- Tyre for the driven wheel of a 600 g classroom robot car; pupils fit it by hand.
- The wheel's centre is 32.5 mm above the floor, and the car's other heights depend on that.
- Rim, measured from the wheel's axis and middle plane: bed 47.6 mm diameter and 21 mm wide, between lips of 51 mm diameter that end 11.8 mm either side of the middle.
- Two ribs cross the bed, opposite each other, 3 mm wide and 0.8 mm high.
- Inboard, a bracket's face is 14.5 mm from the middle plane. Screw heads on it reach to 12.8 mm, within 25.3 mm of the axis.
- A USB plug passes 33.1 mm above the axis.
- Drive torque up to 40 mN·m; about 3 N on the wheel, 20 N when a hand presses.
- Smooth, dusty indoor floors.
- 10,000 a year (two on each car).

Grip on a smooth floor and a stretch over the lips both point to natural rubber, compression moulded. Tread segments draw away outward, and the cured tyre is stripped off its mandrel.

The outside is 65 mm in diameter and 25 mm wide. The tyre is hollow: a 1.8 mm carcass under a 0.9 mm tread saves rubber and gives a little under load. Ninety-six small blocks, in 24 pitches, leave grooves for the dust.

The beads are moulded to 46.6 mm, so on the 47.6 mm bed they stay stretched by 2%. Going over the 51 mm lips takes 9%, which is easy by hand.

Stretch alone might let the tyre creep. Stall torque puts 40 / 23.8 = 1.7 N on the beads, so two 3 mm notches across them fit over the rim's ribs and carry it positively.

The model, in build123d:

```python
"""Tyre."""

from copy import deepcopy
from build123d import *

TYRE_R = 32.5
TYRE_W = 25
TREAD_DEPTH, TREAD_PITCHES, TREAD_HALF, CARCASS = 0.9, 24, 9.5, 1.8
TYRE_STRETCH = 0.5  # the beads are moulded 2% under the rim
SHOULDER_BLOCK = [(-4.8, 7.4), (0.9, 7.4), (0.9, 11.8), (-4.8, 11.8)]  # along the road, across
MIDDLE_BLOCK = [(-2.6, 1.1), (3.1, 1.1), (0.9, 5.6), (-4.8, 5.6)]
RIM_R, RIM_W, BEAD_R, BEAD_W, BARREL_R = 25.5, 23.6, 23.8, 21, 22.1
BED_KEY = (2 * BEAD_R + 1.6, 3)  # two ribs across the rim's bed drive the beads
CUT = Mode.SUBTRACT


def brick(x, y, z, mode=Mode.ADD):
    """A block between limits; a single number is a width about zero."""
    x, y, z = ((-v / 2, v / 2) if isinstance(v, (int, float)) else v for v in (x, y, z))
    with Locations((x[0], y[0], z[0])):
        Box(x[1] - x[0], y[1] - y[0], z[1] - z[0], align=Align.MIN, mode=mode)


def section(points, plane=Plane.XZ):
    with BuildSketch(plane) as sketch:
        with BuildLine():
            Polyline(*points, close=True)
        make_face()
    return sketch.sketch


def tyre_skin(crown):
    """Section of the tyre as if solid, with its crown at that radius."""
    half, bead, shoulder, grip = TYRE_W / 2, BEAD_W / 2, crown - 1, BEAD_R - TYRE_STRETCH
    with BuildSketch(Plane.XZ) as skin:
        with BuildLine():
            Spline((shoulder, -TREAD_HALF), (crown, 0), (shoulder, TREAD_HALF))
            for s in (-1, 1):
                wall, lip = (shoulder - 2.4, s * (half - 0.1)), (RIM_R + 0.1, s * RIM_W / 2)
                ThreePointArc((shoulder, s * TREAD_HALF), (shoulder - 0.8, s * (TREAD_HALF + 1.8)), wall)
                ThreePointArc(wall, (RIM_R + 1.8, s * half), lip)
                Polyline(lip, (RIM_R + 0.1, s * (bead + 0.2)), (grip, s * bead))
            Line((grip, -bead), (grip, bead))
        make_face()
    return skin.sketch


def tyre_hollow():
    inside, mouth = TYRE_R - TREAD_DEPTH - CARCASS, BEAD_W / 2 - 2
    with BuildSketch(Plane.XZ) as hollow:
        with BuildLine():
            Spline((inside - 0.8, -mouth), (inside, 0), (inside - 0.8, mouth))
            for s in (-1, 1):
                ThreePointArc((inside - 0.8, s * mouth), (inside - 2.5, s * (mouth + 1.3)), (RIM_R - 0.5, s * mouth))
                Line((RIM_R - 0.5, s * mouth), (BARREL_R, s * mouth))
            Line((BARREL_R, -mouth), (BARREL_R, mouth))
        make_face()
    return hollow.sketch


# one pitch of the tread: two shoulder blocks and a chevron of two slanted ones
blocks = [[(y, s * z) for y, z in block] for s in (1, -1) for block in (SHOULDER_BLOCK, MIDDLE_BLOCK)]
with BuildPart() as pitch:
    for block in blocks:
        extrude(section(block, Plane.YZ.offset(TYRE_R - 4)), amount=5, dir=(1, 0, 0))
    revolve(tyre_skin(TYRE_R), Axis.Z, mode=Mode.INTERSECT)
with BuildPart() as tyre:
    revolve(tyre_skin(TYRE_R - TREAD_DEPTH), Axis.Z)
    add([deepcopy(pitch.part).rotate(Axis.Z, 360 * k / TREAD_PITCHES) for k in range(TREAD_PITCHES)])
    revolve(tyre_hollow(), Axis.Z, mode=CUT)
    brick(*BED_KEY, TYRE_W, CUT)

result = tyre.part
```
